People lift a 7.6 kg buoy out of the river by one grip on the side of its round housing.

- Housing wall: upright cylinder, radius 132 mm.
- Four M4 threaded inserts in the wall: at 27.5° to each side of the grip's centre line, 5.5 mm above and below its middle height. They are radial and take button screws 16 mm long, head 7.6 mm, with about 6 mm in the insert.
- Load: 165 N upward, swung aboard by one grip.
- At least 30 mm between grip and wall for fingers.
- Wet hands, sun and river water.
- 24 a year.

The lift bends the grip upward, so its section should be tall and its layers should run along the loop. I print a flat loop in ASA, lying down: 100 mm wide, 22 mm high and 7 mm thick. It reaches 172 mm from the housing's axis, which leaves 33 mm for fingers.

The cross bar spans 93 mm between the arms. Taken as simply supported, 165 × 93/4 is 3.8 N m, and the 7 × 22 mm section sees about 7 MPa. That is low for ASA, and wet hands and snatches will use some of the reserve.

Each arm ends in a curved foot that lies on the wall from 18° to 32°. Two screws one above the other take the tilting moment there. Spot faces leave 10 mm under the heads, so a 16 mm screw has 6 mm in its insert. The edges have 1 mm chamfers for the hand.

The model, in build123d:

```python
"""Handle. A flat loop with two feet; its origin is on the buoy's axis."""

from build123d import *

CLEAR = {3: 3.4, 4: 4.5, 5: 5.5, 12: 12.4, 16: 16.4}
HOUSING_R = 132
HANDLE_REACH = 172
HANDLE_W = 100
HANDLE_H = 22
HANDLE_T = 7
HANDLE_ROUND = 16
HANDLE_FOOT_ARC, HANDLE_SCREW_ANGLE = (18, 32), 27.5
HANDLE_FOOT_T = 10
HANDLE_SPOT_FACE = 0.5
HANDLE_SCREW_RISE = 5.5
ON_BASE = (Align.CENTER, Align.CENTER, Align.MIN)
HANGING = (Align.CENTER, Align.CENTER, Align.MAX)


def around(radius, angles, z=0):
    """Upright places on a circle, each with its X outward."""
    return [Rot(0, 0, a) * Pos(radius, 0, z) for a in angles]


def radial(radius, angles, z=0):
    """Places on a cylinder, each with its Z outward."""
    return [place * Rot(0, 90, 0) for place in around(radius, angles, z)]


def sector(inner, outer, start, end):
    """A part of a ring between two angles."""
    with BuildSketch() as shape:
        with BuildLine():
            a = CenterArc((0, 0), inner, start, end - start)
            b = CenterArc((0, 0), outer, start, end - start)
            Line(a @ 0, b @ 0)
            Line(a @ 1, b @ 1)
        make_face()
    return shape.sketch


seat = HOUSING_R + HANDLE_FOOT_T
with BuildPart() as handle:
    with BuildSketch():
        for inset, mode in ((0, Mode.ADD), (HANDLE_T, Mode.SUBTRACT)):
            RectangleRounded(HANDLE_REACH - inset, HANDLE_W - 2 * inset, HANDLE_ROUND - inset,
                             align=(Align.MIN, Align.CENTER), mode=mode)
        Circle(HOUSING_R, mode=Mode.SUBTRACT)
        start, end = HANDLE_FOOT_ARC
        add([sector(HOUSING_R, seat + HANDLE_SPOT_FACE, a, b) for a, b in ((start, end), (-end, -start))])
    extrude(amount=HANDLE_H / 2, both=True)
    chamfer(handle.edges().filter_by(Plane.XY), 1)
    for rise in (-HANDLE_SCREW_RISE, HANDLE_SCREW_RISE):
        with Locations(radial(seat, (-HANDLE_SCREW_ANGLE, HANDLE_SCREW_ANGLE), rise)):
            Cylinder(CLEAR[4] / 2, HANDLE_FOOT_T + 1, align=HANGING, mode=Mode.SUBTRACT)
            Cylinder(8.4 / 2, 2, align=ON_BASE, mode=Mode.SUBTRACT)  # spot face

result = handle.part
```
